Design the fork that holds a front caster wheel of a robotic mower and swivels endlessly under the chassis. From the swivel axis and the ground: the wheel's axle lies 22 mm behind and 37.5 mm up; the wheel has a radius of 37.5 mm, a 26 mm tread and a hub 29.8 mm long, and turns on an 8 mm steel pin. A steel stem of 8 mm rises from the fork into the chassis, whose lower plastic bush presents a 15 mm flange at a height of 96 mm; the chassis floor is at 104 mm. In the worst case the mower's whole weight, 89 N, stands on one wheel, in wet grass and grit. 40,000 a year.

With 89 N acting 22 mm behind the stem, the fork must pass 2.0 N m into an 8 mm pin. Over a grip of 14 mm the peak pressure is about 6 × 1,960 / (8 × 14²) = 7.5 MPa, which suits moulded PA6-GF30; unfilled nylon would creep more round the stem.

The stem's hole is cored, then drilled and reamed to 7.94 mm, because a moulded hole with draft would grip at one end only. The tower round it ends at 96 mm and runs on the bush's flange. Four ribs tie it to the 3 mm crown, which clears the wheel by 7 mm.

The legs open slightly downward for the mould and are about 3 mm thick at the axle, with some 0.6 mm beside the hub. Round eyes of 9 mm radius leave 5 mm of material about each 7.94 mm axle bore. Side pins in the mould form these bores.

CAD program (CadQuery, mm):

```python
"""Caster fork."""

import math
import cadquery as cq

TUB_WALL = 3  # the fork's crown
FINE_DRAFT = 0.6  # bosses, ribs and deep walls
CASTER_TRAIL = 22
CASTER_R = 37.5
CASTER_PIN_D, STEM_BORE_D, FORK_Y, FORK_T, FORK_CROWN_Z, CASTER_SEAT_Z = 8, 7.94, 15, 4, 82, 96


def slope(degrees):
    return math.tan(math.radians(degrees))


def drafted(plane, length, width, height, draft=FINE_DRAFT):
    """A block on the plane, narrowing toward its far end (widening, if the draft is negative)."""
    taper = 2 * abs(height) * slope(draft)
    return (
        cq.Workplane(plane)
        .rect(length, width)
        .workplane(offset=height)
        .rect(length - taper, width - taper)
        .loft(ruled=True)
    )


def boss(z0, z1, d):
    """A boss of diameter d at its top z0, widening down to z1."""
    height = z0 - z1
    return cq.Workplane(
        obj=cq.Solid.makeCone(d / 2 + height * slope(FINE_DRAFT), d / 2, height, cq.Vector(0, 0, z1), cq.Vector(0, 0, 1))
    )


def rib(start, end, z0, z1, t=1.6):
    """A drafted rib between two points in plan, t thick at its root z0."""
    a, b = cq.Vector(*start, z0), cq.Vector(*end, z0)
    plane = cq.Plane(origin=(a + b) * 0.5, xDir=b - a, normal=(0, 0, 1))
    return drafted(plane, (b - a).Length, t, z1 - z0)


top, rear = FORK_CROWN_Z + TUB_WALL, -CASTER_TRAIL - 10

fork = drafted(cq.Plane(origin=((rear + 13) / 2, 0, top)), 13 - rear, 2 * (FORK_Y + FORK_T), 25 - top)
fork = fork.cut(drafted(cq.Plane(origin=(0, 0, FORK_CROWN_Z)), 100, 2 * FORK_Y, 20 - FORK_CROWN_Z, -FINE_DRAFT))

profile = (
    cq.Workplane("XZ")
    .polyline([
        (rear - 1, top),
        (-CASTER_TRAIL - 9, CASTER_R),
        (-CASTER_TRAIL + 7.6, CASTER_R - 4.8),
        (15, top - 5),
        (15, top),
    ])
    .close()
    .extrude(30, both=True)
    .union(cq.Workplane("XZ").center(-CASTER_TRAIL, CASTER_R).circle(9).extrude(30, both=True))
)
fork = fork.intersect(profile)

fork = fork.union(boss(CASTER_SEAT_Z - 2, top - 1, 15)).union(boss(CASTER_SEAT_Z, top, 11.6))
for side in (1, -1):
    fork = fork.union(rib((0, side * 6), (0, side * 18), top - 1, top + 6, 2.4))
    fork = fork.union(rib((-5, side * 4), (rear + 3, side * 16), top - 1, top + 6, 2.4))

stem_bore = (
    cq.Workplane("XY", origin=(0, 0, FORK_CROWN_Z - 1))
    .circle(STEM_BORE_D / 2)
    .extrude(CASTER_SEAT_Z - FORK_CROWN_Z + 2)
)
pin_bore = (
    cq.Workplane("XZ")
    .center(-CASTER_TRAIL, CASTER_R)
    .circle(CASTER_PIN_D / 2 - 0.03)
    .extrude(FORK_Y + FORK_T + 1, both=True)
)
result = fork.cut(stem_bore).cut(pin_bore)
```
